We need the cap that closes the exhaust silencer of a small oil-free vacuum pump. It holds the foam pad in place and lets the air out downward. The user takes it off by hand every month to wash the pad.

Measure from the outer end face of the silencer body, whose axis is horizontal:
- The body has an outside thread, M63 x 1.5, over the first 5.5 mm inboard, then 2 mm of plain 63 mm collar, then a 56 mm drum.
- The pad is 58 mm across and 8 mm thick. It lies in a recess 5.5 mm deep, on a ledge open to 52 mm. Air must not slip round its rim.
- Exhaust enters the body through an 8 mm bore, and the cap must not choke it.

Stay within 50 mm outboard and 49 mm of the axis. The cap must stand a 100 N downward push at its outer end. Room air is -5 to 40 °C; the pump head, 46.5 mm inboard, reaches an estimated 90 °C. Yearly need: 20,000.

Monthly washing and 20,000 a year suit an injection moulding in PP, which takes up hardly any water, so washing does not swell the thread. The warmth of the exhaust air is still to be tested.

The inside thread is moulded in, 5.5 mm long. Inboard of it the mouth widens to about 63.5 mm, to clear the body's plain collar.

A 2 mm shoulder steps in from the thread to a 52 mm bore. It presses a 3 mm wide rim of the pad from 8 to 5.5 mm, which stops air slipping past, and leaves the middle open.

The push bends this shoulder most: 100 N x 16.5 mm / (π x 27²) = 0.7 N/mm, which on a 4.5 mm lever gives about 5 MPa. PP carries that easily.

The outlet, about 9 x 9 mm, faces down, so falling dust stays out. Its 78 mm² exceeds the inlet bore's 50 mm². It starts 5 mm beyond the pad's squeezed rim, so a bulging pad cannot cover it. A side slide in the mould forms it.

Walls stay near 2 mm, except at the thicker spout round the outlet, and the end's corner is rounded 4 mm outside and 2 mm inside to match.

The model, in FreeCAD:

```python
"""Silencer cap. Z runs outboard from the pump head: the silencer body's outer end face is at z = 46.5. -Y is down."""

import math

import FreeCAD as App
import Part
from FreeCAD import Vector

DRAFT = 1.5
DRUM_R = 28
BAND_Z = 36.5
BAND_END = 48.5
BAND_R = 33.5
CAP_END = 65
SHELL = 2
PAD_ROOM = 5.5
CAP_THREAD = 63
SPOUT_W, SPOUT_H, OUTLET_Z, OUTLET_L, OUTLET_W = 14, 1, 56, 9, 9


def outline(points):
    """A closed wire in XY: points are (x, y); a third number rounds that corner."""
    corners = [Vector(point[0], point[1], 0) for point in points]
    bends = []
    for i, point in enumerate(points):
        corner = corners[i]
        if len(point) == 2:
            bends.append((corner, None, corner))
            continue
        radius = point[2]
        before = (corners[i - 1] - corner).normalize()
        after = (corners[(i + 1) % len(corners)] - corner).normalize()
        half = before.getAngle(after) / 2
        setback = radius / math.tan(half)
        middle = corner + (before + after).normalize() * (radius / math.sin(half) - radius)
        bends.append((corner + before * setback, middle, corner + after * setback))

    edges = []
    for i, (start, middle, end) in enumerate(bends):
        edges.append(Part.LineSegment(bends[i - 1][2], start).toShape())
        if middle is not None:
            edges.append(Part.Arc(start, middle, end).toShape())
    return Part.Wire(edges)


def turned(points):
    """A solid of revolution about Z: points are (r, z); a third number rounds that corner."""
    section = Part.Face(outline(points))
    section.rotate(Vector(0, 0, 0), Vector(1, 0, 0), 90)
    return section.revolve(Vector(0, 0, 0), Vector(0, 0, 1), 360)


def tapered(width, length, radius, height, taper):
    """A rounded block centred on the origin, narrowing upwards from z = 0."""
    wires = []
    for z in (0, height):
        inset = z * math.tan(math.radians(taper))
        x, y, r = width / 2 - inset, length / 2 - inset, radius - inset
        wire = outline([(-x, -y, r), (x, -y, r), (x, y, r), (-x, y, r)])
        wire.translate(Vector(0, 0, z))
        wires.append(wire)
    return Part.makeLoft(wires, True, True)


PAD_SEAT = BAND_END - SHELL - PAD_ROOM
SKIRT_R, SKIRT_END = CAP_THREAD / 2, BAND_END - SHELL
CAP_ROOM = [(0, BAND_Z), (SKIRT_R + 0.3, BAND_Z), (SKIRT_R + 0.2, PAD_SEAT), (SKIRT_R, PAD_SEAT), (SKIRT_R, SKIRT_END, 0.5),
            (DRUM_R - SHELL, SKIRT_END), (DRUM_R - SHELL - 0.4, CAP_END - SHELL, 2), (0, CAP_END - SHELL)]


def silencer_outlet():
    outlet = tapered(OUTLET_W + 0.3, OUTLET_L + 0.3, 2, 8, DRAFT)
    outlet.Placement = App.Placement(Vector(0, -DRUM_R - 4, OUTLET_Z), App.Rotation(Vector(1, 0, 0), -90))
    return outlet


cap = turned([(0, BAND_Z), (BAND_R - 0.4, BAND_Z), (BAND_R, BAND_Z + SHELL), (BAND_R - 0.2, BAND_END, 2), (DRUM_R, BAND_END, 0.6), (DRUM_R - 0.4, CAP_END, 4), (0, CAP_END)])
# spout underneath
spout = tapered(SPOUT_W, 4, 1, CAP_END - BAND_END - 2.5, 1)
spout.translate(Vector(0, 2 - DRUM_R - SPOUT_H, BAND_END))
cap = cap.fuse(spout).removeSplitter()
cap = cap.cut(turned(CAP_ROOM)).cut(silencer_outlet()).removeSplitter()

result = cap
Part.show(result)
```
